The reducer's ratio is made here: 39:1, with two discs in each unit, so 1,000 a year. Each carries 50 N m, and 150 for a moment.

Take the disc's own axis as datum. It orbits 0.8 mm about the reducer's axis, and the second disc does the same on the opposite side. Round it stand 40 fixed, hardened pins of 4 mm on a 92 mm circle about the reducer's axis. The disc goes in before the pins.

In the middle, 26 rollers of 4 mm run between the disc and a 43.998 mm eccentric, pressed with 2,070 N at rated torque. Eight turning sleeves of 10 mm on a 69 mm circle, also about the reducer's axis, take the torque out.

The two discs and a 1 mm spacer share 15.4 mm of length. Lost motion matters most, yet the discs run some 10 K warmer than the housing. We want one drawing for both.

Rollers run in its bore and pins on its rim, so the whole disc is 100Cr6, hardened to 60 HRC. Lobes and holes are milled in one clamping. After hardening, bore and holes are ground, and the lobes are profile-ground true to them.

With 40 pins, 39 lobes give the ratio. They are drawn for a pin circle 0.03 mm and a pin 0.02 mm smaller in radius, so the flanks run close while tips and roots have room to grow warm.

The bore is 52 mm. The eight holes are 10 + 2 × 0.8 = 11.6 mm, and leave 2.7 mm of steel toward the bore and 2.9 toward the roots. At 7 mm thick, two discs and the spacer keep 0.4 mm of end play.

As 39 is odd, half a turn puts a gap where a lobe was. The same disc then suits both eccentrics, and a small mark shows which way it goes in.

The part in CadQuery (millimetres):

```python
"""Cycloid disc."""

from math import cos, hypot, radians, sin
import cadquery as cq

LEAD_IN = 0.3  # chamfer of rings, tracks and holes that other pieces slide into
RING_PINS = 40
PIN_PCD = 92
PIN_D = 4
ECCENTRIC = 0.8
LOBES = RING_PINS - 1
LOBE_SHIFT, LOBE_OFFSET = 0.03, 0.02
MARK_D = 2  # timing mark: the two discs go in with their marks opposite
DISC_T = 7
POST_PCD = 69
POSTS = 8
SLEEVE_D = 10
DISC_HOLE_D = SLEEVE_D + 2 * ECCENTRIC
DISC_BORE_D = 52


def polar(r, angle):
    return r * cos(radians(angle)), r * sin(radians(angle))


def circle_of(pcd, count, phase=0):
    return [polar(pcd / 2, phase + k * 360 / count) for k in range(count)]


def lobe_point(t, stock=0):
    """The disc's outline: the path of a ring pin's centre, offset by the pin's radius. A root lies at t = 0."""
    circle = polar(PIN_PCD / 2 - LOBE_SHIFT, t)
    x, y = (a - b for a, b in zip(circle, polar(ECCENTRIC, RING_PINS * t)))
    nx, ny = (a - b for a, b in zip(circle, polar(ECCENTRIC * RING_PINS, RING_PINS * t)))
    offset = (PIN_D / 2 - LOBE_OFFSET - stock) / hypot(nx, ny)
    return x - offset * nx, y - offset * ny


def lobe_curve(lobe, stock=0, steps=32):
    """Points of one lobe from root to root; they lie closer in the roots."""
    return [lobe_point((lobe + k / steps - 0.6 * sin(radians(360 * k / steps)) / radians(360)) * 360 / LOBES, stock) for k in range(steps + 1)]


DISC_HOLE_AT = circle_of(POST_PCD, POSTS)
MARK_AT = circle_of(POST_PCD, 1, 180 / POSTS)

# The lobes, with a lead-in for the ring pins on both faces
outlines = []
for z, stock in ((0, -LEAD_IN), (LEAD_IN, 0), (DISC_T - LEAD_IN, 0), (DISC_T, -LEAD_IN)):
    outline = cq.Workplane("XY", origin=(0, 0, z))
    for lobe in range(LOBES):
        outline = outline.spline(lobe_curve(lobe, stock))
    outlines.append(outline.wire().val())
disc = cq.Workplane(obj=cq.Solid.makeLoft(outlines, True))

holes = (
    cq.Workplane("XY")
    .circle(DISC_BORE_D / 2)
    .pushPoints(DISC_HOLE_AT)
    .circle(DISC_HOLE_D / 2)
    .extrude(DISC_T)
)
disc = disc.cut(holes).edges("%CIRCLE").chamfer(LEAD_IN)

for x, y in MARK_AT:
    disc = disc.cut(cq.Workplane(obj=cq.Solid.makeCone(0, MARK_D / 2, MARK_D / 2, cq.Vector(x, y, DISC_T - MARK_D / 2))))

result = disc
```
